A garden shear's wooden handle is slit at its nose and has a steel tang driven into it. This part hoops the nose so that it doesn't split, and closes its front. Distances run back from the nose's front face.

- Nose: 28.0 mm diameter, 16.4 mm long, front edge rounded 3 mm; behind it a shoulder of 30 mm diameter.
- Tang: 20.6 × 3 mm, central, entering from the front. Just ahead of the nose it widens on one side, and this part must stop it there.
- Cross pin: 5 mm, with ridges 5.2 mm across, 8.4 mm back, square to the tang's flat. It enters from one side only and must not show on the other.
- Stay within the 30 mm shoulder.
- Outdoor use in damp leaves, handled with bare hands.
- 200,000 a year, at low cost.

At 200,000 a year a drawn cup is cheap, and it has no seam to open under the hoop load. I use 0.6 mm DC01 steel, nickel-chrome plated against damp.

The cup is 29 mm outside, 0.5 mm below the shoulder all round. Its 27.8 mm bore squeezes the nose by 0.2 mm. At 17 mm long it covers the whole nose. The blank is about 51 mm before trimming, 1.8 times the punch, so one draw is enough. The inside corner radius is 1.8 mm, three wall thicknesses for the draw, and it clears the nose's 3 mm rounding.

The slot is pierced after drawing, so that it keeps its shape. At 21 × 3.4 mm it leaves 0.2 mm at each end of the tang and along each flat, and the widening heel stops against one end. A 6 mm slot would leave a 1.5 mm gap along each flat, and the nose's front open to damp. The slot's corners are 0.5 mm, because 1 mm corners would foul the tang's square ones. A single 5.5 mm hole, 9 mm behind the outer face, lets the pin's ridges through and leaves the opposite wall whole.

CAD program (FreeCAD, mm):

```python
"""Ferrule. Z runs back from its outer front face, 0.6 mm ahead of the nose's front face."""

import FreeCAD as App
import Part
from FreeCAD import Vector

FERRULE_D, FERRULE_L, FERRULE_R = 29, 17, 2.4
FERRULE_T = 0.6
SLOT_L, SLOT_W, SLOT_R = 21, 3.4, 0.5
PIN_AT = 9
PIN_HOLE = 5.5


def rounded_cylinder(radius, length, fillet):
    body = Part.makeCylinder(radius, length)
    front = [e for e in body.Edges if e.BoundBox.ZMax < length / 2]
    return body.makeFillet(fillet, front)


outer = rounded_cylinder(FERRULE_D / 2, FERRULE_L, FERRULE_R)
inner = rounded_cylinder(
    FERRULE_D / 2 - FERRULE_T, FERRULE_L - FERRULE_T, FERRULE_R - FERRULE_T
)
inner.translate(Vector(0, 0, FERRULE_T))
ferrule = outer.cut(inner)

slot = Part.makeBox(SLOT_L, SLOT_W, FERRULE_T, Vector(-SLOT_L / 2, -SLOT_W / 2, 0))
slot = slot.makeFillet(
    SLOT_R, [e for e in slot.Edges if e.BoundBox.ZLength > FERRULE_T / 2]
)

pin_hole = Part.makeCylinder(
    PIN_HOLE / 2, FERRULE_D, Vector(0, 0, PIN_AT), Vector(0, 1, 0)
)

result = ferrule.cut(slot).cut(pin_hole)
Part.show(result)
```
